In the base of a turning stage figure, this part carries the rotary table that drives the turn and ties the base's two side rails together. The rails are 25.4 mm square with centres 381 mm apart, and it is welded on top of them. At each end it also carries an upright leg, 101.6 mm wide and 6 mm thick, with the legs' outer faces 406.4 mm apart.

The table measures 170 × 92 mm and has two M10 bolts 110 mm apart on the line between the rails. Midway between them, a locating pilot with a 16.05 mm shank is pressed in. It must share its axis with a bearing bore in a plate welded above. The drive weighs about 4 kg and can stall at 9.5 N m; a push on the figure's head brings 96 N m down the legs. Use is indoors; 60 are needed a year.

The accurate features are three holes, and welding would shift them. So the outline is laser-cut from 6 mm S235, and the holes are drilled after the base is welded, and the middle one reamed, through a jig seated in the bearing bore above.

The plate is 406.4 × 101.6 mm, flush with the legs' outer faces and as wide as they are. That leaves almost 5 mm beyond the table on each side. Over the 355.6 mm between the rails, 40 N in the middle bends it about 0.1 mm. The legs stand right over the rails, so the head push hardly bends this span.

The centre hole is 16 mm, which gives the pilot 0.05 mm of press. The bolt holes are 11 mm, so the pilot sets the table's position and the M10 bolts only clamp it. At stall each bolt position resists 9,500 / 110 = 86 N, which clamping friction holds easily.

The model, in CadQuery:

```python
"""Lower plate."""

import cadquery as cq

PLATE = 6
M10_CLEAR = 11
BASE = 406.4
BRIDGE_W = 101.6
TURN_MOUNT = 110
TABLE_PILOT_HOLE = 16

result = (
    cq.Workplane("XY")
    .rect(BASE, BRIDGE_W)
    .pushPoints([(s * TURN_MOUNT / 2, 0) for s in (-1, 1)])
    .circle(M10_CLEAR / 2)
    .pushPoints([(0, 0)])
    .circle(TABLE_PILOT_HOLE / 2)
    .extrude(PLATE)
)
```
